We need the plate that ties a small tracked robot together, ten a year. Datum: centre line x = 0, drive axis y = 0, y positive toward the drive end.

On top sit the servo brackets, with M3 screws at (±17, 5) and (±17, -25), and the idler frame, with M3 screws at (±16, -61) and (±16, -72) and 2.9 mm tapping screws at (±6, -67.5). That frame must be able to shift 2.5 mm toward -y to tighten the tracks. Underneath hangs a cover with M3 screws at (±20.5, -50) and (12.5, 22). Its 43 x 3 mm lip stands up past the plate between y = 25.5 and 28.5. A 9.8 x 5 mm plug ends just below the plate at (3, 21.5), and its wires come up.

Worst load: at (60, -93), 40 mm above the plate, 13.5 N toward it and 3.6 N toward -y. Stay within x = ±45 and y = -82 to 30. Indoor use.

Everything here is a flat pattern of holes, so I cut it by laser from 2 mm 5052-H32 sheet, then tumble and paint it. It needs no bends and no tooling.

The six idler-frame holes become slots, 3.4 mm wide and running 2.5 mm toward -y, so the frame can slide out and be clamped again. The other holes are plain 3.4 mm. A notch 43.4 mm wide clears the cover's lip, and an 11 mm notch behind it opens over the plug.

The plate is 60 mm wide under the servos and 44 mm at the idler end. Three narrow slots cross it at y = -44, which makes that the weakest line, with about 25 mm of width left. The load bends it with 13.5 x 49 + 3.6 x 41 = 809 N mm. Over 25 x 2² / 6 = 16.7 mm³ that is 48 MPa; twist (13.5 x 60 N mm) brings it to about 64 MPa, a third of yield.

The part in OpenSCAD (millimetres):

```openscad
// Centre plate.

$fn = 96;

M3_CLEAR = 3.4;
COVER_HALF = 30;
COVER_FAR = 28.5;
CORNER_X = 23.5;  // the cut corners at the servo end, shared with the cover
CORNER_Y = 20;
BAR_HALF = 21.5;
BAR_T = 3;
COVER_SCREWS = [[-20.5, -50], [20.5, -50], [12.5, 22]];
SHEET = 2;
PLATE_END = -79;
PLATE_SIDE = [[CORNER_X, COVER_FAR], [COVER_HALF, CORNER_Y], [COVER_HALF, -34], [25.5, -39.5], [25, -53], [22, -61], [22, PLATE_END]];
PLATE_SLOT_X = 17.5;
PLATE_SLOT_Y = -44;
ARM_SCREW_Y = [-61, -72];
CRADLE_SCREWS = [[-6, -67.5], [6, -67.5]];
TAKE_UP = 2.5;  // these six screws stand at the ends of slots, in which the whole idler end slides out to tighten worn tracks
LEAD_NOTCH = 11;  // over the charge lead's plug
LEAD_NOTCH_Y = 18.5;
SERVO_MID = -10;  // middle of the case from the shaft
MOUNT_X = 17;
MOUNT_Y = 15;
PITCH = 8;
ARM_X = 2 * PITCH;
ARM_SCREWS = [for (x = [-ARM_X, ARM_X], y = ARM_SCREW_Y) [x, y]];
CHARGE_AT = [-3, 31.5, 0];
SIDES = [-1, 1];
MOUNTS = [for (k = SIDES, j = SIDES) [k * MOUNT_X, j * MOUNT_Y]];
CORNER_R = 3;
NOTCH_R = 2;

// Slot along x, centred, with its overall length and width
module slot(length, width) {
    hull()
        for (k = SIDES)
            translate([k * (length - width) / 2, 0])
                circle(d = width);
}

module outline() {
    // the cut corners run on past the servo end, so that they stay sharp there
    right = concat([2 * PLATE_SIDE[0] - PLATE_SIDE[1]], PLATE_SIDE);
    left = [for (i = [len(right) - 1 : -1 : 0]) [-right[i][0], right[i][1]]];

    difference() {
        offset(r = -CORNER_R) offset(delta = CORNER_R)
            offset(r = CORNER_R) offset(delta = -CORNER_R)
                polygon(concat(right, left));

        // servo end, and the notch for the bar
        translate([-2 * COVER_HALF, COVER_FAR])
            square([4 * COVER_HALF, COVER_HALF]);
        translate([-BAR_HALF - 0.2, COVER_FAR - BAR_T - 0.2])
            square([2 * (BAR_HALF + 0.2), COVER_HALF]);
    }
}

linear_extrude(SHEET)
    difference() {
        outline();

        for (p = concat(COVER_SCREWS, [for (m = MOUNTS) m + [0, SERVO_MID]]))
            translate(p)
                circle(d = M3_CLEAR);

        for (p = concat(ARM_SCREWS, CRADLE_SCREWS))
            translate(p - [0, TAKE_UP / 2])
                rotate(90)
                    slot(TAKE_UP + M3_CLEAR, M3_CLEAR);

        translate([-CHARGE_AT[0] - LEAD_NOTCH / 2, LEAD_NOTCH_Y])
            offset(r = NOTCH_R) offset(delta = -NOTCH_R)
                square([LEAD_NOTCH, 2 * LEAD_NOTCH]);

        translate([0, PLATE_SLOT_Y])
            slot(10, SHEET);
        for (k = SIDES)
            translate([k * PLATE_SLOT_X, PLATE_SLOT_Y])
                rotate(k * 35)
                    slot(9, SHEET);
    }
```
